A loose wooden panel fills the lower part of a cupboard door. Measure from the middle of its visible bottom edge. The surrounding 8 mm wide grooves have floors at ±178 mm and 12 mm below the datum; visible side edges are at ±166 mm. At the top, the groove floor starts at (−190, 498) heading right: 19 straight, R15 left 66°, R80 right 131°, R46 left 75°, 57 straight, R50 right 56°, R32 left 46°, then level. The visible edge starts at (−166, 486): 15 straight, corner left 80°, R68 right 145°, R58 left 100°, corner right 85°, 17 straight, corner left 100°, R38 right 96°, R44 left 46°, then level. Wood here moves 1.1% across the grain in a year, and the panel may neither split nor rattle out. Forty a year.

Movement decides the outline. With the grain upright, the width is what swells, so I make the panel 350 mm wide between groove floors 356 mm apart. It needs 350 × 1.1% = 3.9 mm and has 6 mm. Each side still sits 9 mm deep in its groove when centred.

The panel stands on the bottom groove's floor and keeps 2.5 mm of room under the top one, whose curve it follows. No glue holds it.

It is edge-glued pine, CNC routed and painted, 12 mm thick in all. The edge is a tongue 7.5 mm thick, which slides in the 8 mm groove. The field stands 4.5 mm forward of it and starts 21 mm inside the visible edge, after a flat margin, a 3 mm cove and a small step. It repeats the scroll, so the margin looks even all round.

The model, in FreeCAD:

```python
"""Right lower panel."""

from math import copysign, cos, radians, sin, sqrt

import FreeCAD as App
import Part
from FreeCAD import Vector

SIGHT = 166
BAND = 24
SHOULDER = SIGHT + BAND
LOWER = (352, 838)  # heights at which the panel's two borders start
GROOVE = 12
TONGUE = 7.5
SIDE_PLAY, END_PLAY = 3, (0, 2.5)  # a panel stands in its lower groove and has its room above
RAISE = 4.5
SCROLL = [15, (0, 80), (68, -145), (58, 100), (0, -85), 17, (0, 100), (38, -96), (44, 46)]
SCROLL_GROOVE = [19, (15, 66), (80, -131), (46, 75), 57, (50, -56), (32, 46)]
FIELD_MOULD = [("flat", 15), ("cove", 3), ("flat", 3), ("step", 1.5)]


def direction(angle):
    return Vector(cos(radians(angle)), sin(radians(angle)), 0)


def trace(start, moves, end_x, shift=0):
    """The edges of a curve that sets out along +x and runs on straight to end_x; shift moves a smooth one to its left."""
    point, heading, edges = Vector(start[0], start[1] + shift, 0), 0, []
    for move in moves:
        radius, turn = move if isinstance(move, tuple) else (None, 0)
        if radius is None:
            end = point + direction(heading) * move
            edges.append(Part.LineSegment(point, end).toShape())
            point = end
        elif radius:
            diameter = 2 * (radius - copysign(1, turn) * shift)
            middle = point + direction(heading + turn / 4) * (diameter * sin(radians(abs(turn) / 4)))
            end = point + direction(heading + turn / 2) * (diameter * sin(radians(abs(turn) / 2)))
            edges.append(Part.Arc(point, middle, end).toShape())
            point = end
        heading += turn
    return [*edges, Part.LineSegment(point, Vector(end_x, point.y, 0)).toShape()]


def loop(top, foot):
    """The edges of a closed outline: a curve along the top, and straights down to the foot."""
    start = top[0].valueAt(top[0].FirstParameter)
    end = top[-1].valueAt(top[-1].LastParameter)
    corners = [end, Vector(end.x, foot, 0), Vector(start.x, foot, 0), start]
    return [*top, *(Part.LineSegment(a, b).toShape() for a, b in zip(corners, corners[1:]))]


def board(edges, z, thickness):
    """Extrudes an outline downwards from z."""
    face = Part.Face(Part.Wire(edges))
    return face.extrude(Vector(0, 0, -thickness)).translated(Vector(0, 0, z))


def section(point, way):
    """The moulding's section across the path; x is the distance from the edge into the wood."""
    (_, flat), (_, cove), (_, fillet), _ = FIELD_MOULD
    width = flat + cove + fillet
    inward = way.cross(Vector(0, 0, 1))

    def at(x, z):
        return point + inward * x + Vector(0, 0, z)

    hollow = Part.Arc(
        at(flat, -RAISE),
        at(flat + cove * sqrt(0.5), -RAISE + cove * (1 - sqrt(0.5))),
        at(flat + cove, -RAISE + cove),
    ).toShape()
    corners = [
        at(flat + cove, -RAISE + cove),
        at(width, -RAISE + cove),
        at(width, 1),
        at(-5, 1),
        at(-5, -RAISE),
        at(flat, -RAISE),
    ]
    return Part.Face(Part.Wire([hollow, *Part.makePolygon(corners).Edges]))


def cut_moulding(body, path):
    """Runs the moulding along the path, and mitres its inside corners."""
    reach = 2 * sum(size for kind, size in FIELD_MOULD if kind != "step")
    for edge in path:
        first = edge.FirstParameter
        profile = section(edge.valueAt(first), edge.tangentAt(first)).OuterWire
        body = body.cut(Part.Wire([edge]).makePipeShell([profile], True, False))
    for a, b in zip(path, path[1:]):
        point = a.valueAt(a.LastParameter)
        way_in, way_out = a.tangentAt(a.LastParameter), b.tangentAt(b.FirstParameter)
        if way_in.cross(way_out).z > 0.1:  # the path turns away from the wood, which lies to its right
            run_on = section(point, way_in).extrude(way_in * reach)
            run_back = section(point, way_out).extrude(way_out * -reach)
            body = body.cut(run_on.common(run_back))
    return body


height = LOWER[1] - LOWER[0]

# Raised field, within the rails' visible edges
sight = loop(trace((-SIGHT, height), SCROLL, SIGHT), 0)
field = cut_moulding(board(sight, 0, RAISE), sight)

# Tongue; the panel floats in its grooves
half_width = SIGHT + GROOVE - SIDE_PLAY
groove_moves = [SCROLL_GROOVE[0] - (SHOULDER - half_width), *SCROLL_GROOVE[1:]]
groove_floor = trace((-half_width, height + GROOVE), groove_moves, half_width, -END_PLAY[1])
tongue = board(loop(groove_floor, -GROOVE + END_PLAY[0]), -RAISE, TONGUE)

result = tongue.fuse(field).removeSplitter()
Part.show(result)
```
